On the side of a camera crane's platform, one manifold shares pressure oil between the supply, the lifting ram and the chassis; one is needed a year. It is held from behind by a 6.35 mm bracket plate with four M8 screws, 20 mm long, in a pattern 150 mm wide and 80 mm high. A rail passes 81 mm above the middle of that pattern. Three hose elbows with M16 × 1.5 taper studs enter from the front. They are 24 mm wide and turn straight down, and their hoses are up to 20 mm thick. A pressure gauge must fit a further port of the same thread. The oil is at 55 to 76 bar and flows at up to 39 l/min.

One drilled block replaces a cluster of tees. It is sawn from 6061-T6 bar, 254 × 139.7 × 60.3 mm, and weighs 5.6 kg when drilled, more than the oilways need.

The three hose ports stand in a row, 35 mm apart, so that the elbows hang side by side without touching. A gallery of 14.5 mm, drilled from one end, runs behind them. At 39 l/min the oil moves through it at 3.9 m/s. A second gallery, 62 mm higher, serves two more ports for a gauge. A cross drilling from the lower edge joins the two.

All oilways start at an outer face, and each mouth has the same M16 × 1.5 thread, so one kind of plug closes whatever isn't used. The M8 threads in the back are blind, and about 7 mm of metal remains between them and the nearest gallery.

The part in FreeCAD (millimetres):

```python
"""Oil header. It shares the pressure oil between ram and chassis; the upper ports take a gauge.
It is drawn lying on its back: the bracket's face is z = 0, the front faces +z, and +y is up. The origin is the middle of the screw pattern."""

import math
import FreeCAD as App
import Part
from FreeCAD import Vector

PITCH = {3: 0.5, 4: 0.7, 5: 0.8, 6: 1, 8: 1.25, 10: 1.5, 12: 1.75, 16: 2, 20: 2.5}  # ISO metric coarse
FINE = {10: 1, 16: 1.5, 20: 1.5, 25: 1.5}  # ISO metric fine, for the oil ports
HEADER_SIZE = (254, 139.7, 60.325)
HEADER_BOLTS = (150, 80)
HEADER_PORTS, HEADER_PLUGS = [(60, -38), (95, -38), (25, -38)], [(45, 24), (95, 24)]


def tan(degrees):
    return math.tan(math.radians(degrees))


def corners(length, width, centre=(0, 0)):
    return [(centre[0] + i * length / 2, centre[1] + j * width / 2) for i in (-1, 1) for j in (-1, 1)]


def side(y, x=0, z=0):
    """A side view: its x and y are x and z, and it faces -y."""
    return App.Placement(Vector(x, y, z), App.Rotation(Vector(1, 0, 0), 90))


def front(x, y=0, z=0):
    """An end view: its x and y are y and z, and it faces +x."""
    return App.Placement(Vector(x, y, z), App.Rotation(Vector(1, 1, 1), 120))


def spots(points, z=0, under=False):
    return [App.Placement(Vector(x, y, z), App.Rotation(Vector(1, 0, 0), 180 * under)) for x, y in points]


def bore(body, diameter, depth, places, point=False):
    """Holes down from each place, flat-ended or with the drill's point."""
    tool = Part.makeCylinder(diameter / 2, depth + 2, Vector(0, 0, -depth))
    if point:
        tip = diameter / 2 * tan(31)
        tool = tool.fuse(Part.makeCone(0, diameter / 2, tip, Vector(0, 0, -depth - tip)))
    for place in places:
        body = body.cut(tool.transformed(place.toMatrix()))
    return body


def tapped(body, size, depth, places, pitches=PITCH):
    """Blind tapped holes down from each place, drilled three pitches deeper."""
    body = bore(body, round(size - pitches[size] + 0.01, 1), depth + 3 * pitches[size], places, point=True)
    return bore(body, size, depth, places)


GALLERIES = [front(HEADER_SIZE[0] / 2, y, HEADER_SIZE[2] - 24) for y in (HEADER_PORTS[0][1], HEADER_PLUGS[0][1])]
GALLERY_LINK = side(-HEADER_SIZE[1] / 2, HEADER_PLUGS[1][0], HEADER_SIZE[2] - 27)

length, high, thick = HEADER_SIZE
header = Part.makeBox(length, high, thick, Vector(-length / 2, -high / 2, 0))
header = tapped(header, 16, 14, spots(HEADER_PORTS + HEADER_PLUGS, thick), FINE)
header = bore(header, 16, 14, GALLERIES + [GALLERY_LINK])
header = bore(header, 16 - FINE[16], length / 2 - 18, GALLERIES, point=True)
header = bore(header, 16 - FINE[16], high / 2 + HEADER_PLUGS[0][1] + 8, [GALLERY_LINK], point=True)
header = tapped(header, 8, 16, spots(corners(*HEADER_BOLTS), 0, True))

result = header.removeSplitter()
Part.show(result)
```
